Two flat cable leads, each 9 × 1.6 mm, cross a robot's wrist joint. They stand on edge and coil like a clock spring round a spool that turns 250° in all. We need the fixed outer wall that keeps the 340 mm coil in order.

Zero is the joint's axis on the fixed arm's outer face. The leads stand from 6 to 15 mm above that face. They arrive from behind in a straight line, 32.5 mm below the axis. The spool has a 16 mm hub radius and a rim of 34, and reaches from 2 to 15.5 mm. A bearing of 72 mm lies in the face and mustn't be touched. M3 threads, 7 deep, are 42 mm behind and 3 below the axis, and 38 behind and 19 above. The cover over it all leaves a radius of 37 mm, which runs on straight to the rear, and a height of 17.5. Dry and sealed; 100 a year.

The coil needs the widest wall that the cover allows, because the travel comes from the difference between lying tight on the hub and flat on the wall. I set the inside radius at 35 mm. With a 1.5 mm wall that leaves 0.5 mm to the cover, and the coil takes about 320° against the 250° asked.

A roof 1.2 mm thick, 16 mm above the face, stops the leads from climbing over each other. They end 1 mm below it and the spool 0.5 mm. The top is at 17.2 mm, just under the cover.

The wall starts 1 mm above the face, clear of the bearing. Low at the back it is cut away to 29 mm below the axis, so the leads run in straight without touching an edge. A foot 4 mm thick behind the cup takes two M3 screws.

Thin wall, roof and foot in one piece suit sintered PA12. It needs no mould, and it is smooth enough for leads that slide only a little.

CAD program (FreeCAD, mm):

```python
"""Lead guide. Zero is the joint's axis on the arm's outer face; +Y points away from the face, +X up and -Z behind."""

import FreeCAD as App
import Part
from FreeCAD import Vector

CLEARANCE = {3: 3.4}
GUIDE_R = 35


def disc(d, level, height, x=0, z=0):
    return Part.makeCylinder(d / 2, height, Vector(x, level, z), Vector(0, 1, 0))


GUIDE_HOLES = [(-3, -42), (19, -38)]
GUIDE_H, GUIDE_WALL, GUIDE_ROOF, GUIDE_FOOT_T = 16, 1.5, 1.2, 4
GUIDE_SCREWS = [disc(CLEARANCE[3], 0, GUIDE_FOOT_T, x, z) for x, z in GUIDE_HOLES]

outside = 2 * (GUIDE_R + GUIDE_WALL)
part = Part.makeBox(32, GUIDE_FOOT_T, 27, Vector(-8, 0, -47))
part = part.makeFillet(4, [e for e in part.Edges if e.BoundBox.YLength > GUIDE_FOOT_T / 2])
part = part.cut(disc(outside, 0, 1))  # clears the bearing
part = part.fuse(disc(outside, 1, GUIDE_H + GUIDE_ROOF - 1)).removeSplitter()
part = part.cut(disc(2 * GUIDE_R, 0, GUIDE_H))
part = part.cut(Part.makeBox(6 - GUIDE_R + outside, GUIDE_H, outside - 2, Vector(-outside, 0, -outside)))  # where the leads come in
part = part.cut(GUIDE_SCREWS)

result = part.removeSplitter()
Part.show(result)
```
